- Joins a sliding boom's head to a robot's turning tool flange. The boom is offered up complete, and its beam then covers everything from below.
- Datum: flange face and axis, z downward. Angles count from x, anticlockwise as seen from above.
- Flange: 244 mm across, centring bore 63 × 8 deep, six M12 on 200 at every 60° from 30°, a 10 mm dowel at x = -100.
- Head: ring face 230 to 286 mm at z = 24, cut away on the pinion's side between y = -62 and 62; M10 threads on 264 at every 30° from 45° to 315°; two 10 mm dowels at 60° and 240°.
- The head's drive pinion turns about an axis along x at z = 62. Tip radius 57, from x = 60 to 90.
- Loads in an emergency stop: 7.7 kN m of tilt, 7.4 kN of pull, 3.9 kN m of torque.
- 150 a year.

The head can't be screwed on from below, so the two joints are separated. This plate goes on the flange first, with six M12 screws from below, sunk 15 mm. The head then hangs on ten M10 screws from above, outside the flange's 244 mm.

That makes a disc 286 mm across and 24 mm thick. A 62.96 mm spigot, 6 mm high, centres it. Dowel holes of 10.05 mm fix its angle on both sides.

The pinion's teeth rise to z = 5, inside the plate's thickness. A window of 37 × 68 mm goes right through there, widened to 94 mm over the lower 10 mm, where the wheel is broader. The ring of M10 screws is left open on that side.

In an emergency stop an M12 screw sees 4 × 7.7/(6 × 0.2) + 7.4/6 = 27 kN. To hold the torque by friction at 0.15, each needs (3.9/(0.1 × 0.15) + 7.4)/6 = 45 kN of preload, a little more than class 8.8 gives. So the M12 screws must be of class 10.9, tightened to 50 kN. C45 bears the screw heads well. The disc is turned from bar; holes and window are milled.

CAD program (build123d, mm):

```python
"""Boom adapter. The flange face lies at z = 0, and z points up here, so the plate reaches down to z = -24."""

import math
from collections import namedtuple
from build123d import *

Bore = namedtuple("Bore", "at d depth tap through head sink over lead", defaults=(0, False, 0, 0, 0, 0))
Turned = namedtuple("Turned", "start outside inside fillets", defaults=((), ()))
UP = Rot(0, 0, 0)
DOWN = Rot(180, 0, 0)
NEAR = Rot(90, 0, 0)
LEAD = 1  # lead-in chamfers


def ring(count, pcd, z=0, start=0, on=UP):
    """Places evenly spaced on a circle."""
    return [on * Rot(0, 0, start + 360 * k / count) * Pos(pcd / 2, 0, z) for k in range(count)]


def passing(at, d, depth, head=0, sink=0):
    return Bore(at, d, depth, through=True, head=head, sink=sink)


TOOL_PILOT = 63
TOOL_RING = (6, 200)
RACK_X = 75
RACK_W = 29
ADAPTER_T = 24
HEAD_DRUM = 286
HEAD_RING_PCD = 264
BOOM_ADAPTER = Turned(-ADAPTER_T, [(HEAD_DRUM, 0), (TOOL_PILOT - 0.04, 6)])
FLANGE_SCREWS = passing(ring(*TOOL_RING, ADAPTER_T, 30, DOWN), 13.5, ADAPTER_T, 20, 15)
FLANGE_DOWEL = Bore([Pos(-TOOL_RING[1] / 2, 0)], 10.05, ADAPTER_T, through=True)
HEAD_RING = ring(12, HEAD_RING_PCD, 0, 15)[1:-1]  # open on the pinion's side
HEAD_SCREWS, ADAPTER_DOWELS = passing(HEAD_RING, 11, ADAPTER_T), FLANGE_DOWEL._replace(at=ring(2, HEAD_RING_PCD, 0, 60))
PINION_WINDOW, PINION_RELIEF = (RACK_W + 8, 68), (RACK_W + 8, 94, 10)  # in the adapter


def flat_face(edges, on, z):
    face = Face(Wire(edges))
    return on * Pos(0, 0, z) * (face if face.normal_at().Z > 0 else -face)


def outline(corners, z=0, on=UP):
    """A sketch through corners (x, y) or (x, y, radius)."""
    points, ends = [Vector(c[0], c[1]) for c in corners], []
    for k, p in enumerate(points):
        radius = corners[k][2] if len(corners[k]) > 2 else 0
        back, ahead = (points[k - 1] - p).normalized(), (points[(k + 1) % len(points)] - p).normalized()
        half = math.radians(back.get_angle(ahead)) / 2
        reach = radius / math.tan(half)
        ends.append((p + back * reach, p + (back + ahead).normalized() * (radius / math.sin(half) - radius) if radius else None, p + ahead * reach))
    edges = []
    for k, (a, middle, b) in enumerate(ends):
        edges += [Edge.make_three_point_arc(a, middle, b)] if middle else []
        edges.append(Edge.make_line(b, ends[(k + 1) % len(ends)][0]))
    return flat_face(edges, on, z)


def oblong(x0, x1, y0, y1, z=0, r=0, on=UP):
    return outline([(x0, y0, r), (x1, y0, r), (x1, y1, r), (x0, y1, r)], z, on)


def centred(w, h, z=0, r=0, at=(0, 0), on=UP):
    return oblong(at[0] - w / 2, at[0] + w / 2, at[1] - h / 2, at[1] + h / 2, z, r, on)


def half_section(points, on=UP):
    """The sketch of a round piece, through (radius, z) or (radius, z, fillet)."""
    return outline(points, 0, on * NEAR)


def contour(start, steps, side):
    """The (radius, z) points of a turned piece's outside (side 1) or bore (-1), with a chamfer on each edge."""
    points, radii = [], [d / 2 for d, _ in steps]
    beyond = 0 if side > 0 else math.inf
    for k, (r, z0, z1) in enumerate(zip(radii, [start] + [z for _, z in steps], [z for _, z in steps])):
        before, after = (side * (r - other) for other in (radii[k - 1] if k else beyond, radii[k + 1] if k + 1 < len(radii) else beyond))
        first, last = (min(LEAD, step / 2, r / 20) if step > 1 and r else 0 for step in (before, after))
        points += [(r - side * first, z0), (r, z0 + first)] if first else [(r, z0)]
        points += [(r, z1 - last), (r - side * last, z1)] if last else [(r, z1)]
    return points


def filleted(points, fillets):
    """An outside contour with a radius at the root of each of these shoulders, or in place of the chamfer at its rim."""
    points = list(points)
    for z, radius in fillets:
        root, rim = sorted((k for k, p in enumerate(points) if p[1] == z), key=points.__getitem__)
        if radius > 0:
            points[root] = (*points[root], radius)
        else:
            points[rim] = (points[2 * rim - root][0], z, -radius)
            del points[2 * rim - root]
    return points


def lathe_section(piece):
    inside = piece.inside or [(0, piece.outside[-1][1])]
    bore = contour(piece.start, inside, -1)
    return half_section(filleted(contour(piece.start, piece.outside, 1), piece.fillets) + bore[::-1])


def cut(*patterns):
    """Takes holes, seats and faced stock out of the part that is being built."""
    for p in patterns:
        r, top = p.d / 2, p.over or 0.5
        if p.sink:
            points = [(p.head / 2, top), (p.head / 2, -p.sink), (r, -p.sink)]
        else:
            points = [(r + p.lead, top), (r + p.lead, 0), (r, -p.lead)] if p.lead else [(r, top)]
        if p.tap and not p.through:
            core, floor = r - p.tap / 2, -p.depth - 2 * p.tap
            points += [(r, -p.depth), (core, -p.depth), (core, floor), (0, floor)]
        else:
            points += [(r, -p.depth - 0.5 * p.through), (0, -p.depth - 0.5 * p.through)]
        tool = Solid.revolve(half_section([(0, top), *points]), 360, Axis.Z)
        add([place * tool for place in p.at], mode=Mode.SUBTRACT)


with BuildPart() as adapter:
    revolve(lathe_section(BOOM_ADAPTER), Axis.Z)
    extrude(centred(*PINION_WINDOW, 0, 9, (RACK_X, 0)), -ADAPTER_T, mode=Mode.SUBTRACT)
    extrude(centred(*PINION_RELIEF[:2], -ADAPTER_T, 9, (RACK_X, 0)), PINION_RELIEF[2], mode=Mode.SUBTRACT)
    cut(FLANGE_SCREWS, FLANGE_DOWEL, HEAD_SCREWS, ADAPTER_DOWELS)

result = adapter.part
```
